Design the frame of a pallet that hangs on a linear motor track. X runs along the track from the frame's middle, Y from its front toward the track, Z up from its underside. Rail faces lie at Y 44; in curves they bulge to Y 38.2 at a radius of 200 mm, and to Y 36.9 at 160 mm, the tightest. Wheels 14 mm wide turn about Z at X ±50 on 8 mm axles: 44 mm across at Y 25.3, Z 169.5, and 39 mm at Y 24.5, Z 13. A 76 x 75 mm magnet plate seats at Y 25, Z 87.5, pulling 860 N on M6 screws 34 mm apart. A carrying plate seats at Y 6, Z 115.5 to 150.5, on M8 screws at X ±60, Z 125.5, with 100 N hung 100 mm out. Lever screws, M6, pull 430 N each at X ±70, Z 86. A strip bracket's 56 x 28 mm tongue seats at Z 178, stop blocks at Y 35, Z 144.5 to 160, and a sprung 18 x 14.6 mm oiler slides along Y at Z 169. A cover closes the front. Limits: 1.2 kg, 170 mm along X. 1,000 a year.

The mass limit rules the shape. A solid block of 152 x 186 x 42.5 mm weighs 3.2 kg in aluminium, so I mill 6061 plate from both sides. The track side goes down to Y 25 where the magnet plate sits, with six cells to Y 20. Behind the cover two pockets reach Y 18.5. A 1.5 mm web is left in the cells, stiffened by the ribs between them.

A 15 mm spine stays solid for the magnet screws, with 10 mm of metal under their heads. The M8 threads are 19 mm long: 10 N m about the seat's lower edge, 10 mm below them, pulls each with 500 N.

Below Z 37 the frame is only 36.5 mm deep, which clears the bulging rail by 1.7 mm in a curve of 200 mm radius, and by only 0.4 mm in one of 160 mm. Front, back, top and underside all carry seats, and both sides have threads, so a casting would need the same six set-ups. Nearly all the track-side pockets have 6.5 mm corners for one 12 mm cutter.

The part in CadQuery (millimetres):

```python
"""Body."""

import math
import cadquery as cq

SIDES = (-1, 1)
FRONT, BACK, UP, DOWN = (0, -1, 0), (0, 1, 0), (0, 0, 1), (0, 0, -1)
PITCH = {3: 0.5, 4: 0.7, 5: 0.8, 6: 1.0, 8: 1.25}
TAP_DRILL = {3: 2.5, 4: 3.3, 5: 4.2, 6: 5.0, 8: 6.8}
CLEARANCE = {3: 3.4, 5: 5.5, 6: 6.6}
DRILL_POINT = 118
THREAD_LEAD, SEAT_LEAD, LEAD = 0.25, 0.3, 0.4  # chamfers at tapped mouths, at narrow seats and at fits
DOWEL_PRESS = 0.02
PILOT_UNDER, PILOT_PAST = 0.2, 1  # the drilled hole ahead of a reamer
WIDTH, DEPTH, HEIGHT = 152, 42.5, 186
HALF = WIDTH / 2
CORNER, EDGE = 5, 1.2
FOOT_DEPTH, STEP_Z, STEP_ROOT_R, STEP_NOSE_R = 36.5, 37, 3.5, 2
SLOT_Z0, SLOT_Z1, SLOT_Y = 115.5, 150.5, 6
SHELF_X, SHELF_Z, SHELF_THREAD = 60, 125.5, 8  # tapped through
SHELF_DOWEL_D = 6
SHELF_DOWEL_L = 12
SHELF_DOWEL_PROUD = 3.5
WINDOW_X, WINDOW_TOP, WINDOW_Y, WINDOW_R, WINDOW_NOSE_R, WINDOW_FILLET = 66, 147.5, 22.5, 5, 3, 2
LUG_X, LUG_TOP = 52, 133.5
RIB_FOOT, RIB_NECK, RIB_KNEE_Z = 7, 3, 130.5
BOSS_X, BOSS_W, BOSS_TOP, BOSS_Y = 25, 10, 125.5, 15.5
BOSS_HOLE_Z, BOSS_HOLE_D, BOSS_SLOT_L = 120, 4, 6
BOSS_HOLE_DEPTH = 5
PAD_X, PAD_Z, PAD_Y = 43, 138, 19  # metal left round the V-wheel axle's thread
COVER_SCREWS = [(s * x, z) for s in SIDES for x, z in ((30, 7.5), (70, 26.5))]
COVER_THREAD = 5
COVER_TAP = 8
GRIP_X, GRIP_Z, GRIP_THREAD, GRIP_TAP = 70, 86, 6, 10
SPINE, HOLLOW_X, HOLLOW_Z0, HOLLOW_Z1, HOLLOW_Y, HOLLOW_R, HOLLOW_NOSE_R = 7.5, 70, 23, 113, 18.5, 5.5, 2
HOLLOW_FOOT_X, HOLLOW_FOOT_Z, GRIP_BOSS_X, GRIP_BOSS_H = 59, 44, 62, 14
BAY_X, BAY_Z0, BAY_Z1, BAY_Y, POCKET_R = 72, 32, 140, 25, 6.5
HUMP_W, HUMP_H, HUMP_Y, HUMP_NOSE_R = 14, 4, 32, 3  # in the bay's upper wall, under each V-wheel axle
CELL_Y = 20
CELLS = [(8, 67, 35, 49), (10, 66, 59, 81), (10, 66, 89, 111)]  # x0, x1, z0, z1 on each side
SUMP_X, SUMP_Y = 23, 3
NICHE_XS, NICHE_Z, NICHE_D, NICHE_Y = (19, 38.5, 61.5), 154.5, 10, 8.5  # drilled behind the stop blocks to save weight
RELIEF_Y, RELIEF_W, RELIEF_SIDE_Y = FOOT_DEPTH, 35, 37.5
AXLE_X, V_Y, V_Z, FLAT_Y, FLAT_Z = 50, 25.3, 169.5, 24.5, 13
BEARING_BORE = 8
BEARING_W = 6
HUB_T = 2
WHEEL_W = 2 * BEARING_W + HUB_T
WHEEL_ROOM = WHEEL_W + 2
RING_SEAT_D = 10.5
RING_T = 3
V_POCKET_L, V_POCKET_Y = 46, 2.3
FLAT_POCKET_L, FLAT_POCKET_Y, FLAT_WELL_L, FLAT_WELL_Y = 48, 12, 33, 4
V_HEAD_BORE = 16
FLAT_HEAD_BORE = 11
V_SPIGOT = 4
V_THREAD = 6
V_TAP = 10
V_BORE_DEPTH = V_SPIGOT + 1
FLAT_BORE_DEPTH = 7
SET_Z = 26.5
SET_THREAD = 4
PEEP_X, PEEP_Y, PEEP_D = 34.5, 27, 2.5
MAGNET_Z = 87.5
PLATE_SCREWS = (-17, 17)
PLATE_THREAD = 6
PLATE_HEAD_Y = 15
PLATE_HEAD_BORE = 11
PLATE_DOWELS = (-32, 30)
PLATE_DOWEL_D = 4
PLATE_DOWEL_L = 12
TONGUE_T = 8
TONGUE_W = 56
TONGUE_R = 5.5
SEAT_MOUTH = EDGE
SEAT_Z, SEAT_W, SEAT_L = HEIGHT - TONGUE_T, 60, 29
TONGUE_SCREW_X = 19.5
TONGUE_SCREW_Y = -9.5
TONGUE_THREAD = 5
TONGUE_TAP = 9.5
PUSH_D, PUSH_Y, PUSH_Z = 5, 37.3, 181.5
LEDGE_Y = 35
LEDGE_Z0 = 144.5
LEDGE_Z1 = 160
BLOCK_SCREWS = (29, 71)
BLOCK_SCREW_Z = 5
BLOCK_THREAD = 3
BLOCK_TAP = 7
LOCK_SCREW_X = 6.5
LOCK_SCREW_Z = 6.5
NOTCH_W = 26
GATE_W = 14
HOLDER_W = 18
HOLDER_H = 14.6
HOLDER_R = 4.3
HOLDER_Z = 169
HOLDER_Y = 18
HOLDER_PLAY = 0.2
HOLDER_KEY_R = 7  # the upper corners of holder and guide are rounder, so the holder goes in one way up only
FELT_TRAVEL = 10
SPRING_BORE = 8.6
SPRING_SEAT = 2
GUIDE_Y = HOLDER_Y - FELT_TRAVEL
SPACER_Y = 15
SPACER_ZS = (37, 135.5)
SPACER_THREAD = 4
SPACER_TAP = 12.5
SPACER_SINK = 1
SPARE_ZS, SPARE_D = (25.5, 147), 5
SPARE_DEPTH = 7
TAG_Y = 17.2
TAG_Z = 55.5
TAG_PITCH = 19
TAG_THREAD = 3
RUN_OUT = 7  # of an open pocket, past the face


def box(u0, u1, v0, v1, r=0):
    return [(u0, v0, r), (u1, v0, r), (u1, v1, r), (u0, v1, r)]


def centred(u, v, width, height, r=0):
    return box(u - width / 2, u + width / 2, v - height / 2, v + height / 2, r)


def handed(corners, side):
    return [(side * u, v, r) for u, v, r in corners]


def symmetric(half):
    return half + handed(half, -1)[::-1]


BODY_FACE = symmetric([(HALF - CORNER, 0, 0), (HALF, CORNER, 0), (HALF, HEIGHT - EDGE, 0), (HALF - EDGE, HEIGHT, 0)])
BODY_SIDE = [(0, 0, 0), (FOOT_DEPTH, 0, 0), (FOOT_DEPTH, STEP_Z, STEP_ROOT_R), (DEPTH, STEP_Z, STEP_NOSE_R),
             (DEPTH, HEIGHT, 0), (EDGE, HEIGHT, 0), (0, HEIGHT - EDGE, 0), (0, SLOT_Z1, 0), (SLOT_Y, SLOT_Z1, 0),
             (SLOT_Y, SLOT_Z0, 0), (0, SLOT_Z0, 0)]
RIB = [(RIB_NECK, WINDOW_TOP, WINDOW_R), (RIB_NECK, RIB_KNEE_Z + RIB_FOOT - RIB_NECK, WINDOW_R),
       (RIB_FOOT, RIB_KNEE_Z, WINDOW_NOSE_R), (RIB_FOOT, SLOT_Z0, WINDOW_R)]
BOSS = [(BOSS_X - BOSS_W / 2, SLOT_Z0, WINDOW_R), (BOSS_X - BOSS_W / 2, BOSS_TOP, WINDOW_NOSE_R),
        (BOSS_X + BOSS_W / 2, BOSS_TOP, WINDOW_NOSE_R), (BOSS_X + BOSS_W / 2, SLOT_Z0, WINDOW_R)]
LUG = [(LUG_X, SLOT_Z0, WINDOW_R), (LUG_X, LUG_TOP, WINDOW_NOSE_R), (WINDOW_X, LUG_TOP, WINDOW_R), (WINDOW_X, WINDOW_TOP, WINDOW_R)]
PAD = [(LUG_X, SLOT_Z0, WINDOW_R), (LUG_X, PAD_Z, WINDOW_R), (PAD_X, PAD_Z, WINDOW_NOSE_R), (PAD_X, WINDOW_TOP, WINDOW_R)]
WINDOW_MOUTH, WINDOW_MIDDLE, WINDOW_FLOOR = RIB + LUG, RIB + BOSS + LUG, RIB + BOSS + PAD
HOLLOW = [(SPINE, HOLLOW_Z0, HOLLOW_R), (HOLLOW_FOOT_X, HOLLOW_Z0, HOLLOW_R), (HOLLOW_FOOT_X, HOLLOW_FOOT_Z, HOLLOW_R),
          (HOLLOW_X, HOLLOW_FOOT_Z, HOLLOW_R), (HOLLOW_X, GRIP_Z - GRIP_BOSS_H / 2, HOLLOW_R),
          (GRIP_BOSS_X, GRIP_Z - GRIP_BOSS_H / 2, HOLLOW_NOSE_R), (GRIP_BOSS_X, GRIP_Z + GRIP_BOSS_H / 2, HOLLOW_NOSE_R),
          (HOLLOW_X, GRIP_Z + GRIP_BOSS_H / 2, HOLLOW_R), (HOLLOW_X, HOLLOW_Z1, HOLLOW_R), (SPINE, HOLLOW_Z1, HOLLOW_R)]
BAY = box(-BAY_X, BAY_X, BAY_Z0, BAY_Z1, POCKET_R)
BAY_FLOOR = symmetric([(BAY_X, BAY_Z0, POCKET_R), (BAY_X, BAY_Z1, POCKET_R),
                       (AXLE_X + HUMP_W / 2 + HUMP_H, BAY_Z1, POCKET_R), (AXLE_X + HUMP_W / 2, BAY_Z1 - HUMP_H, HUMP_NOSE_R),
                       (AXLE_X - HUMP_W / 2, BAY_Z1 - HUMP_H, HUMP_NOSE_R), (AXLE_X - HUMP_W / 2 - HUMP_H, BAY_Z1, POCKET_R)])
SUMP = centred(0, FLAT_Z, 2 * SUMP_X, WHEEL_ROOM, POCKET_R)
V_POCKET = centred(AXLE_X, V_Z, V_POCKET_L, WHEEL_ROOM, POCKET_R)
FLAT_POCKET = centred(AXLE_X, FLAT_Z, FLAT_POCKET_L, WHEEL_ROOM, POCKET_R)
FLAT_WELL = centred(AXLE_X, FLAT_Z, FLAT_WELL_L, WHEEL_ROOM, POCKET_R)
HOLDER = symmetric([(HOLDER_W / 2, -HOLDER_H / 2, HOLDER_R), (HOLDER_W / 2, HOLDER_H / 2, HOLDER_KEY_R)])
GUIDE = [(u + math.copysign(HOLDER_PLAY, u), HOLDER_Z + v + math.copysign(HOLDER_PLAY, v), r + HOLDER_PLAY) for u, v, r in HOLDER]
LEDGE = symmetric([(NOTCH_W / 2, BAY_Z1 - POCKET_R, 0), (NOTCH_W / 2, LEDGE_Z0, 0), (HALF + RUN_OUT, LEDGE_Z0, 0), (HALF + RUN_OUT, LEDGE_Z1, 0),
                   (GATE_W / 2, LEDGE_Z1, 0), (GATE_W / 2, HEIGHT, 0)])  # the gate takes the nose of the middle stop block, which keeps the oiler in, and lets the oil down
RELIEF_SIDES = symmetric([(AXLE_X, LEDGE_Z0 + POCKET_R, 0), (AXLE_X, SEAT_Z, POCKET_R), (TONGUE_W / 2, SEAT_Z, 0), (TONGUE_W / 2, HEIGHT, 0)])
RELIEF = box(-RELIEF_W / 2, RELIEF_W / 2, LEDGE_Z0 + POCKET_R, HEIGHT)
TONGUE_SEAT = symmetric([(SEAT_W / 2, DEPTH - SEAT_L, TONGUE_R), (SEAT_W / 2, DEPTH + RUN_OUT, 0)])
TONGUE_HOLES = [(s * TONGUE_SCREW_X, DEPTH + TONGUE_SCREW_Y) for s in SIDES]
V_RING_Z = V_Z - WHEEL_W / 2 - RING_T
FLAT_RING_Z = FLAT_Z + WHEEL_W / 2 + RING_T


def outline(plane, corners):
    """A closed wire on the workplane through the corners, each rounded to its radius."""
    points = [cq.Vector(u, v) for u, v, _ in corners]
    bends = []
    for i, (_, _, r) in enumerate(corners):
        p = points[i]
        back = (points[i - 1] - p).normalized()
        ahead = (points[(i + 1) % len(points)] - p).normalized()
        half_angle = back.getAngle(ahead) / 2
        run = r / math.tan(half_angle)
        middle = p + (back + ahead).normalized() * (r / math.sin(half_angle) - r)
        bends.append((p + back * run, middle, p + ahead * run, r))
    last = bends[-1][2]
    wire = plane.moveTo(last.x, last.y)
    for start, middle, end, r in bends:
        if (start - last).Length > 1e-6:  # neighbouring roundings may meet
            wire = wire.lineTo(start.x, start.y)
        if r:
            wire = wire.threePointArc((middle.x, middle.y), (end.x, end.y))
        last = end
    return wire.close()


def at_y(y):
    """The X-Z workplane at y."""
    return cq.Workplane("XZ", origin=(0, y, 0))


def point_length(d):
    return d / 2 / math.tan(math.radians(DRILL_POINT / 2))


def bore(*steps, lead=0.0, point=False):
    """A stepped hole down from z = 0; steps are (diameter, depth)."""
    corners, top = [(0, 0)], lead
    if lead:
        corners.append((steps[0][0] / 2 + lead, 0))
    for d, depth in steps:
        corners += [(d / 2, -top), (d / 2, -depth)]
        top = depth
    corners.append((0, -top - point * point_length(steps[-1][0])))
    return cq.Workplane("XZ").polyline(corners).close().revolve(360, (0, 0, 0), (0, 1, 0))


def drill_depth(d, depth):
    """The tap drill's depth for a blind thread, to the next half millimetre."""
    return math.ceil(2 * (depth + 1.5 * PITCH[d])) / 2


def tapped(d, depth, lead=THREAD_LEAD):
    return bore((d, depth), (TAP_DRILL[d], drill_depth(d, depth)), lead=lead, point=True)


def dowel_hole(d, depth):
    return bore((d - DOWEL_PRESS, depth), (d - PILOT_UNDER, depth + PILOT_PAST), lead=LEAD, point=True)


def facing(point, way):
    """The place at point whose +Z looks that way."""
    return cq.Location(cq.Plane(origin=point, normal=way))


def sink(hole, way, *points):
    """The hole at each point, to cut in a face that looks that way."""
    return cq.Workplane().newObject([hole.val().moved(facing(p, way)) for p in points])


def pocket(corners, y0, y1):
    """An X-Z outline from y0 to y1, to cut."""
    return outline(at_y(y0), corners).extrude(y0 - y1)


BLOCK_HOLES = [(s * x, LEDGE_Y, LEDGE_Z0 + BLOCK_SCREW_Z) for s in SIDES for x in BLOCK_SCREWS] + \
              [(s * LOCK_SCREW_X, LEDGE_Y, LEDGE_Z0 + LOCK_SCREW_Z) for s in SIDES]
TAG_HOLES = [TAG_Y + s * TAG_PITCH / 2 for s in SIDES]

# the window's deepest level has a rounded floor edge
well = pocket(WINDOW_FLOOR, PAD_Y, WINDOW_Y).faces(">Y").edges().fillet(WINDOW_FILLET)

body = outline(at_y(0), BODY_FACE).extrude(-DEPTH)
body = body.intersect(outline(cq.Workplane("YZ"), BODY_SIDE).extrude(WIDTH, both=True))
body = body.cut(
    cq.Workplane("XY", origin=(0, 0, SLOT_Z1))
    .pushPoints([(-HALF, 0), (HALF, 0)])
    .polygon(4, 2 * EDGE)
    .extrude(HEIGHT - SLOT_Z1)
)

# Shelf seat
for s in SIDES:
    body = body.cut(pocket(handed(WINDOW_MOUTH, s), SLOT_Y, BOSS_Y))
    body = body.cut(pocket(handed(WINDOW_MIDDLE, s), BOSS_Y, PAD_Y))
body = body.cut(well).cut(well.mirror("YZ"))
body = body.cut(at_y(BOSS_Y).moveTo(BOSS_X, BOSS_HOLE_Z).slot2D(BOSS_SLOT_L, BOSS_HOLE_D).extrude(-BOSS_HOLE_DEPTH))
body = body.cut(at_y(BOSS_Y).moveTo(-BOSS_X, BOSS_HOLE_Z).circle(BOSS_HOLE_D / 2).extrude(-BOSS_HOLE_DEPTH))
body = body.cut(sink(bore((SHELF_THREAD, BAY_Y - SLOT_Y), lead=THREAD_LEAD), FRONT, *[(s * SHELF_X, SLOT_Y, SHELF_Z) for s in SIDES]))
body = body.cut(sink(dowel_hole(SHELF_DOWEL_D, SHELF_DOWEL_L - SHELF_DOWEL_PROUD), FRONT, (0, SLOT_Y, SHELF_Z)))

# Behind the cover
for s in SIDES:
    body = body.cut(pocket(handed(HOLLOW, s), 0, HOLLOW_Y))
body = body.cut(sink(tapped(COVER_THREAD, COVER_TAP), FRONT, *[(x, 0, z) for x, z in COVER_SCREWS]))
body = body.cut(sink(tapped(GRIP_THREAD, GRIP_TAP), FRONT, *[(s * GRIP_X, 0, GRIP_Z) for s in SIDES]))
body = body.cut(sink(bore((PLATE_HEAD_BORE, PLATE_HEAD_Y), (CLEARANCE[PLATE_THREAD], BAY_Y)), FRONT,
                     *[(0, 0, MAGNET_Z + z) for z in PLATE_SCREWS]))

# Track side
for corners, floor in ((BAY, HUMP_Y), (BAY_FLOOR, BAY_Y), (SUMP, SUMP_Y), (LEDGE, LEDGE_Y),
                       (RELIEF_SIDES, RELIEF_SIDE_Y), (RELIEF, RELIEF_Y), (GUIDE, GUIDE_Y)):
    body = body.cut(pocket(corners, floor, DEPTH))
for s in SIDES:
    for cell in CELLS:
        body = body.cut(pocket(handed(box(*cell, POCKET_R), s), CELL_Y, BAY_Y))
    for corners, floor in (V_POCKET, V_POCKET_Y), (FLAT_POCKET, FLAT_POCKET_Y), (FLAT_WELL, FLAT_WELL_Y):
        body = body.cut(pocket(handed(corners, s), floor, DEPTH))
body = body.cut(sink(bore((NICHE_D, LEDGE_Y - NICHE_Y)), BACK, *[(s * x, LEDGE_Y, NICHE_Z) for s in SIDES for x in NICHE_XS]))
body = body.cut(sink(bore((SPRING_BORE, SPRING_SEAT)), BACK, (0, GUIDE_Y, HOLDER_Z)))
body = body.cut(sink(dowel_hole(PLATE_DOWEL_D, PLATE_DOWEL_L / 2), BACK, *[(0, BAY_Y, MAGNET_Z + z) for z in PLATE_DOWELS]))
body = body.cut(sink(tapped(BLOCK_THREAD, BLOCK_TAP), BACK, *BLOCK_HOLES))
body = body.cut(sink(bore((SET_THREAD, FOOT_DEPTH - FLAT_Y), lead=THREAD_LEAD), BACK, *[(s * AXLE_X, FOOT_DEPTH, SET_Z) for s in SIDES]))

# Top: the tongue's seat and the V-wheel axles
seat_plane = cq.Workplane("XY", origin=(0, 0, SEAT_Z))
body = body.cut(outline(seat_plane, TONGUE_SEAT).extrude(TONGUE_T))
body = body.cut(
    cq.Workplane("XY", origin=(0, 0, SEAT_Z))
    .pushPoints([(s * SEAT_W / 2, DEPTH) for s in SIDES])
    .polygon(4, 2 * SEAT_MOUTH)
    .extrude(TONGUE_T)
)
body = body.cut(sink(tapped(TONGUE_THREAD, TONGUE_TAP), UP, *[(x, y, SEAT_Z) for x, y in TONGUE_HOLES]))
body = body.cut(sink(bore((PEEP_D, HEIGHT - V_Z)), UP, *[(s * PEEP_X, PEEP_Y, HEIGHT) for s in SIDES]))
to_ring = HEIGHT - V_RING_Z
to_thread = to_ring + V_BORE_DEPTH
body = body.cut(sink(bore((V_HEAD_BORE, HEIGHT - V_Z), (RING_SEAT_D, to_ring), (BEARING_BORE, to_thread), (V_THREAD, to_thread + V_TAP),
                          (TAP_DRILL[V_THREAD], to_thread + drill_depth(V_THREAD, V_TAP)), lead=LEAD, point=True),
                     UP, *[(s * AXLE_X, V_Y, HEIGHT) for s in SIDES]))
body = body.cut(sink(bore((BEARING_BORE, V_BORE_DEPTH), lead=SEAT_LEAD), UP, *[(s * AXLE_X, V_Y, V_RING_Z) for s in SIDES]))

# Underside: the flat wheel axles
body = body.cut(sink(bore((FLAT_HEAD_BORE, FLAT_Z), (RING_SEAT_D, FLAT_RING_Z), lead=LEAD), DOWN, *[(s * AXLE_X, FLAT_Y, 0) for s in SIDES]))
body = body.cut(sink(bore((BEARING_BORE, FLAT_BORE_DEPTH), lead=SEAT_LEAD), DOWN, *[(s * AXLE_X, FLAT_Y, FLAT_RING_Z) for s in SIDES]))

# Side faces
for s in SIDES:
    body = body.cut(sink(tapped(SPACER_THREAD, SPACER_TAP, SPACER_SINK), (s, 0, 0), *[(s * HALF, SPACER_Y, z) for z in SPACER_ZS]))
    body = body.cut(sink(bore((SPARE_D, SPARE_DEPTH), point=True), (s, 0, 0), *[(s * HALF, SPACER_Y, z) for z in SPARE_ZS]))
    body = body.cut(sink(bore((PUSH_D, HALF)), (s, 0, 0), (s * HALF, PUSH_Y, PUSH_Z)))
body = body.cut(sink(bore((TAG_THREAD, HALF - HOLLOW_X), lead=THREAD_LEAD), (-1, 0, 0), *[(-HALF, y, TAG_Z) for y in TAG_HOLES]))

result = body
```
